Bottom rollers carry a crawler on the inside of its rubber track. Each turns on a fixed shaft between two frame walls that stand 143 mm apart.

From the track's middle, to each side:
- Guide horns stand 20 mm high. Their outer faces lie at 33.5 mm at the foot and 29.5 at the tip.
- The track's flat running face ends at 62 mm.
- Bearings 6206 (30 × 62 × 16) are centred at 47 mm. Shaft seals 40 × 72 × 7 lie outside them, and a 71 mm flange on the shaft, from 64 to 69.5 mm, is to shield each seal from mud.
- Between the bearings the shaft is 36 mm thick, and the space is filled with oil.

Load: 6.3 kN, on one side of the track alone at worst. 1,200 rollers a year, in mud and gravel.

The horns run through the middle, so the roller is a spool: two treads of 102 mm diameter and a waist of 54. That makes the groove 24 mm deep for horns of 20. Its flanks lean with the horns and leave 2 mm beside their tips and nearly 3 at the foot.

Each tread's flat runs from 37 to 62 mm, almost centred over its bearing. If one tread takes the whole 6.3 kN, that bearing sees about 6.5 kN, and the waist is hardly bent. It can therefore be thin, 6 mm of wall round a 42 mm bore that also holds the oil.

I turn it from a sawn C45 blank. C45 takes induction hardening, which the treads need against grit. The bearing seats are ground in line afterwards.

The ends taper to 86 mm outside the running face. Each seal's bore runs on to 68 mm, so the shaft's flange sits inside its mouth with a 0.5 mm gap that keeps coarse mud out.

The part in CadQuery (millimetres):

```python
"""Roller."""

import cadquery as cq

LEAD = 0.5  # lead-in chamfer of small seats and shaft ends
BIG_LEAD = 1  # lead-in chamfer of large ones
LIGHT_PRESS = 0.02  # interference of the bearings' outer rings, which turn with the roller
RUN_HALF = 62  # half the width of the track's flat running face
FRAME_W = 155
FRAME_T = 6
FRAME_INSIDE = FRAME_W / 2 - FRAME_T
WHEEL_SHAFT_D = 30
WHEEL_RIB_D = 54
SEAL_D = 72
SEAL_AT = 1
WHEEL_MOUTH = 13
COLLAR_L = 14.5
ROLLER_SHIM_T = 2
ROLLER_D, ROLLER_WAIST_D, ROLLER_BORE, ROLLER_END_D = 102, 54, 42, 86
ROLLER_GAP = (62, 72)  # between the treads, at the waist and at the rim
ROLLER_BEARING = (WHEEL_SHAFT_D, 62, 16)  # 6206
ROLLER_SEAT_END = FRAME_INSIDE - ROLLER_SHIM_T - COLLAR_L
ROLLER_BEARING_AT = ROLLER_SEAT_END - ROLLER_BEARING[2]


def half_section(points):
    """Half the section of a turned piece, as (radius, height), ready to revolve about Z."""
    return cq.Workplane("XZ").polyline(points).close()


def both_halves(points):
    """A contour that is symmetric about z = 0, from its upper half."""
    return [(r, -z) for r, z in reversed(points)] + points


def wheel_bore(seat_r, bearing_at, bearing_end):
    """One end of the roller's bore, from its mouth past the shoulders of seal and bearing."""
    mouth, ledge = bearing_end + WHEEL_MOUTH, bearing_end + SEAL_AT
    return [(SEAL_D / 2 + LEAD, mouth), (SEAL_D / 2, mouth - 1.5), (SEAL_D / 2, ledge), (seat_r + LEAD, ledge), (seat_r, ledge - LEAD),
            (seat_r, bearing_at), (WHEEL_RIB_D / 2, bearing_at)]


ROLLER_HALF, ROLLER_SEAT_R = ROLLER_SEAT_END + WHEEL_MOUTH, (ROLLER_BEARING[1] - LIGHT_PRESS) / 2
ROLLER_FLANK = [(ROLLER_WAIST_D / 2, ROLLER_GAP[0] / 2 - 2), (ROLLER_WAIST_D / 2 + 2, ROLLER_GAP[0] / 2),
                (ROLLER_D / 2 - BIG_LEAD, ROLLER_GAP[1] / 2), (ROLLER_D / 2, ROLLER_GAP[1] / 2 + BIG_LEAD)]
ROLLER_END = [(ROLLER_END_D / 2, ROLLER_HALF), (ROLLER_D / 2, RUN_HALF)]
ROLLER_INSIDE = [*wheel_bore(ROLLER_SEAT_R, ROLLER_BEARING_AT, ROLLER_SEAT_END), (ROLLER_BORE / 2, ROLLER_BEARING_AT - 3)]

roller = half_section(
    both_halves(ROLLER_FLANK + ROLLER_END[::-1]) + both_halves(ROLLER_INSIDE[::-1])[::-1]
).revolve(360, (0, 0, 0), (0, 1, 0))

result = roller
```
